- Carries and turns one drive wheel of a warehouse robot; two per robot, 400 a year.
- Datum: inboard face of the inner bearing, z outward.
- Bearings: two 20 × 42 × 12 mm, at z 0 to 12 and 21 to 33, with a loose ring between them. Both go on from the outer end.
- A second loose ring fills z 33 to 42.
- Wheel hub: 20 H7 bore from z 42 to 66, with a 6 mm keyway. The wheel's middle is at z 30.
- A 23 mm washer with an 8.4 mm hole lies on the hub's outer face. It must hold hub, rings and bearings together axially.
- Reducer: hollow output with a 16 mm bore and 5 mm keyway, from z −7 inward to −75. It must carry no wheel load.
- Load: 200 N radial; torque 5.8 N m steady, 17 N m peak, both ways.
- Dry, dusty indoor air.

One stack has to be clamped from one end, so the axle has a single 25 mm collar at z 0 and an M8 thread in its outer end. The shaft stops at z 65.5, half a millimetre inside the hub's face. The washer therefore presses on the hub and not on the axle.

I turn it from C45. The bearing journal is 20.01 mm for a light press fit. The hub seat beyond it is 19.98 mm, so the bearings slide over it freely. Both are cut in one chucking, which keeps the wheel true to its bearings.

The 16 mm stub reaches 50 mm past the collar into the reducer. At 17 N m its key sees 17 / 0.008 = 2,100 N on about 40 mm², or 53 MPa, which C45 carries. The wheel key, 6 × 20 mm on the larger diameter, is loaded slightly less. Both keyways are closed, so the keys cannot creep out.

The model, in CadQuery:

```python
"""Wheel axle. The end screw clamps hub, spacers and inner rings against its collar."""

import cadquery as cq

CORE = {3: 2.5, 4: 3.3, 5: 4.2, 6: 5, 8: 6.8}  # tap drills
LEAD = 0.5  # lead-in chamfer
HUB_WEB = 8
HUB_BOSS_L = 16
BEARING_BORE = 20
BEARING_W = 12
SPACER_D = 25
SPACER_L = 9
JOURNAL = BEARING_BORE + 0.01
HOUSING_BORE_L = 2 * BEARING_W + SPACER_L
STUB_D, STUB_L, COLLAR_L, AXLE_THREAD = 16, 50, 5, 18
AXLE_L = 2 * (BEARING_W + SPACER_L) + HUB_WEB + HUB_BOSS_L - 0.5
KEYS = {5: (3, 2.3), 6: (3.5, 2.8)}  # DIN 6885 width: depth in shaft and hub
STUB_KEY, STUB_KEY_AT, WHEEL_KEY, WHEEL_KEY_AT = (5, 25), -36, (6, 20), 53


def tapped(body, d, depth, drill):
    """A tapped hole in the top face: the thread at its major diameter, then the rest of the drilled core."""
    body = body.faces(">Z").workplane(origin=(0, 0, 0)).hole(d, depth)
    return body.faces(">Z").workplane(origin=(0, 0, 0)).hole(CORE[d], drill)


def key_seat(d, key, z):
    """A closed DIN 6885 keyway in a shaft on the z axis, toward +y."""
    width, length = key
    plane = cq.Plane(origin=(0, d / 2 - KEYS[width][0], z), xDir=(0, 0, 1), normal=(0, 1, 0))
    return cq.Workplane(plane).slot2D(length, width).extrude(d)


HUB_SEAT, JOURNAL_L = BEARING_BORE - 0.02, HOUSING_BORE_L + 1

axle = (
    cq.Workplane("XY", origin=(0, 0, -COLLAR_L - STUB_L))
    .circle(STUB_D / 2)
    .extrude(STUB_L)
    .faces(">Z")
    .workplane()
    .circle(SPACER_D / 2)
    .extrude(COLLAR_L)
    .faces(">Z")
    .workplane()
    .circle(JOURNAL / 2)
    .extrude(JOURNAL_L)
    .faces(">Z")
    .workplane()
    .circle(HUB_SEAT / 2)
    .extrude(AXLE_L - JOURNAL_L)
    .faces("<Z or >Z")
    .edges()
    .chamfer(LEAD)
    .cut(key_seat(STUB_D, STUB_KEY, STUB_KEY_AT))
    .cut(key_seat(BEARING_BORE, WHEEL_KEY, WHEEL_KEY_AT))
)

result = tapped(axle, 8, AXLE_THREAD, AXLE_THREAD + 5)
```
